Between a robot's chest sheet and its shoulder block is a gap with wiring behind it. One part should close it and show an oval badge, 64 x 48 mm, where people see it from the front.

Datum: the middle of the shoulder axis, y to the rear.
- Below: a 2 mm gap between chest sheet and deck edge, from y -113 to -111, 152 mm wide. M3 screws cross it at x ±64, z -62.
- Above: the block's front face, 70 mm wide, rises to the rear at 39 degrees through y -47.2, z 46.7. There it has M4 threads at x ±20.

The only loads are handling and the badge. It comes off for access to the wiring, with ordinary screws. Ten a year.

Two flat faces at an angle, light loads and ten a year make this a bent sheet: 5052, which folds without cracking, laser-cut and bent once on the brake.

The lower panel is upright and 2 mm thick, so it fills the gap behind the chest sheet, and the screws that hold that sheet to the deck clamp it too. It reaches down to z -70, past those screws. The upper panel leans back at the block's 39 degrees and is 95 mm long, which takes it 12 mm beyond the two M4 screws.

The plate is 150 mm wide, 1 mm inside the deck's notch on each side, and covers the wiring. From 52 mm up the slope its corners are cut off at an angle, so that it ends at the block's 70 mm width. The badge is glued in the middle, 42 mm up, where the panel is still wide. Seven more M3 clearance holes, four beside the badge and three at z -33, are spare: no screw goes into them, and they may be left out.

CAD program (build123d, mm):

```python
"""Badge plate."""

from math import asin, atan2, cos, degrees, dist, hypot, radians, sin
from build123d import *

CLEAR = {2: 2.4, 2.5: 2.9, 3: 3.4, 4: 4.5, 5: 5.5, 6: 6.6}  # ISO 273
SHOULDER_Z = 415
SHEET_T = 2
BEND_R = 2
CHEST_Y, CHEST_FLAT, CHEST_FOLDS = -115, 80, ((63, 28), (33, 45))  # length and angle of each panel beside the flat
DECK_Z = 91
TOP_DECK_Z = 350
DECK_T = 6
BLOCK = 35
BADGE_X, BADGE_KNEE, BADGE_SLOPE, BADGE_RISE = 75, -4, 39, 95
SKETCH_PLANES = {"X": Plane.YZ, "Y": Plane.XZ, "Z": Plane.XY}
AXES = {"X": Vector(1, 0, 0), "Y": Vector(0, 1, 0), "Z": Vector(0, 0, 1)}


def polar(r, angle, centre=(0, 0)):
    return centre[0] + r * cos(radians(angle)), centre[1] + r * sin(radians(angle))


def corners(u, v, centre=(0, 0)):
    return [(centre[0] + a * u, centre[1] + b * v) for a, b in ((1, 1), (-1, 1), (-1, -1), (1, -1))]


def belt(*wheels):
    """Sketch of a belt run anticlockwise round wheels (u, v, r); r = 0 is a corner, r < 0 a hollow."""
    runs = []
    for (u0, v0, r0), (u1, v1, r1) in zip(wheels, wheels[1:] + wheels[:1]):
        way = degrees(atan2(v1 - v0, u1 - u0) - asin(max(-1, min(1, (r1 - r0) / hypot(u1 - u0, v1 - v0)))))
        leave, end = polar(r0, way - 90, (u0, v0)), polar(r1, way - 90, (u1, v1))
        runs.append((leave, end if dist(leave, end) > 1e-4 else leave, way))
    with BuildSketch() as sketch:
        with BuildLine():
            for (u, v, r), (_, reach, before), (leave, end, after) in zip(wheels, runs[-1:] + runs, runs):
                if dist(reach, leave) > 1e-4:
                    wrap = (after - before) % 360 if r > 0 else -((before - after) % 360)
                    ThreePointArc(reach, polar(r, before + wrap / 2 - 90, (u, v)), leave)
                if dist(leave, end) > 1e-4:
                    Line(leave, end)
        make_face()
    return sketch.sketch


def polygon(points, radius=0):
    """Sketch through corners (u, v) or (u, v, fillet radius)."""
    if sum(a[0] * b[1] - a[1] * b[0] for a, b in zip(points, points[1:] + points[:1])) < 0:
        points = points[::-1]
    wheels = []
    for a, b, c in zip(points[-1:] + points, points, points[1:] + points[:1]):
        before, after = atan2(b[1] - a[1], b[0] - a[0]), atan2(c[1] - b[1], c[0] - b[0])
        turn = (degrees(after - before) + 180) % 360 - 180
        r = (b[2] if len(b) > 2 else radius) * (1 if turn > 0 else -1)
        wheels.append((*polar(r / cos(radians(turn / 2)), degrees(before) + turn / 2 + 90, b), r))
    return belt(*wheels)


def pad(sketch, axis, start, end, mode=Mode.ADD, at=Location()):
    """Extrudes a sketch along X (drawn in y, z), Y (x, z) or Z (x, y)."""
    start, end = sorted((start, end))
    face = at * Pos(AXES[axis] * start) * SKETCH_PLANES[axis].location * sketch
    extrude(face, end - start, dir=(at * Pos(AXES[axis])).position - at.position, mode=mode)


def pocket(sketch, axis, start, end, at=Location()):
    pad(sketch, axis, start, end, Mode.SUBTRACT, at)


def turned(profile, mode=Mode.ADD, at=Location()):
    """Revolves corners (diameter, z) or (diameter, z, chamfer) about z."""
    flat = [Vector(p[0] / 2, p[1]) for p in profile]
    points = []
    for k, (p, here) in enumerate(zip(profile, flat)):
        sides = (flat[k - 1], flat[(k + 1) % len(flat)])
        points += [here + (q - here).normalized() * p[2] for q in sides] if len(p) > 2 else [here]
    revolve(at * Plane.XZ.location * polygon([(p.X, p.Y) for p in points]), Axis.Z.located(at), mode=mode)


def spots(face, level, points):
    """Places on the face that looks along "+X", "-Y" and so on, z out of the metal; holes and their screws share them."""
    axis, out = face[1], AXES[face[1]] * (1 if face[0] == "+" else -1)
    return [Plane(SKETCH_PLANES[axis].from_local_coords(p) + AXES[axis] * level, z_dir=out).location for p in points]


def holes(places, profile, below=0):
    """Sinks a hole, given as diameters and depths from its mouth down, at each place."""
    with BuildPart(mode=Mode.PRIVATE) as cutter:
        closed = [(0, profile[0][1]), *profile, *([(0, profile[-1][1])] if profile[-1][0] else [])]
        turned([(d, -below - depth) for d, depth in closed])
    with Locations(*places):
        add(cutter.part, mode=Mode.SUBTRACT)


def drilled(d, depth):
    return [(d, 0), (d, depth)]


def clearance(m, depth):
    return drilled(CLEAR[m], depth)


def fold_line(y, flat, folds):
    """Plan of a bent sheet's outer face, from its middle to its left edge."""
    points = [(0, y), (flat, y)]
    for length, angle in folds:
        points.append(polar(length, angle if y < 0 else -angle, points[-1]))
    return points


def inset(points, by):
    """The line that runs `by` to the left of an open one."""
    ways = [degrees(atan2(b[1] - a[1], b[0] - a[0])) for a, b in zip(points, points[1:])]
    return [polar(by / cos(radians(after - before) / 2), (before + after) / 2 + 90, p) for p, before, after in zip(points, ways[:1] + ways, ways + ways[-1:])]


def bent(points):
    """Section of a sheet whose outer face runs anticlockwise along the points."""
    inner = inset(points, SHEET_T)
    return polygon([points[0], *((*p, BEND_R + SHEET_T) for p in points[1:-1]), points[-1], inner[-1], *((*p, BEND_R) for p in inner[-2:0:-1]), inner[0]])


CHEST_HALF = fold_line(CHEST_Y, CHEST_FLAT, CHEST_FOLDS)


def panels(half, k):
    """The two panels k of a bent plate: x runs from the fold, and y into the metal."""
    (x0, y0), (x1, y1) = half[k], half[k + 1]
    return [(s, Pos(s * x0, y0) * Rot(0, 0, s * degrees(atan2(y1 - y0, x1 - x0)))) for s in (1, -1)]


def panel_spots(half, k, points):
    return [at * p for s, at in panels(half, k) for p in spots("-Y", 0, [(s * u, z) for u, z in points])]


DECK_MID, TOP_DECK_MID = DECK_Z + DECK_T / 2, TOP_DECK_Z + DECK_T / 2
CHEST_LOW, CHEST_TOP, CHEST_BADGE = (panel_spots(CHEST_HALF, k, [p]) for k, p in ((1, (54, DECK_MID)), (1, (54, TOP_DECK_MID)), (0, (64, TOP_DECK_MID))))
BADGE_LINE = [polar(BADGE_RISE, BADGE_SLOPE, (CHEST_Y + SHEET_T, BADGE_KNEE)), (CHEST_Y + SHEET_T, BADGE_KNEE), (CHEST_Y + SHEET_T, TOP_DECK_Z - 5 - SHOULDER_Z)]
BADGE_FACE = Pos(0, *BADGE_LINE[1]) * Rot(BADGE_SLOPE, 0, 0)  # y runs up the slope
BADGE_SCREWS = [BADGE_FACE * Pos(x, 83) for x in (-20, 20)]

with BuildPart() as part:
    pad(bent(BADGE_LINE), "X", -BADGE_X, BADGE_X)
    for s in (1, -1):
        pocket(polygon([(s * BADGE_X, 52), (s * BLOCK, BADGE_RISE), (s * BADGE_X, BADGE_RISE)]), "Z", -SHEET_T, 0, BADGE_FACE)
    holes(BADGE_SCREWS, clearance(4, SHEET_T))
    holes([BADGE_FACE * Pos(p) for p in corners(65, 18, (0, 28))], clearance(3, SHEET_T))
    holes(spots("-Y", CHEST_Y + SHEET_T, [(x, -33) for x in (-64, 0, 64)]), clearance(3, SHEET_T))
    holes([Pos(0, 0, -SHOULDER_Z) * p for p in CHEST_BADGE], clearance(3, SHEET_T), below=SHEET_T)

result = part.part
```
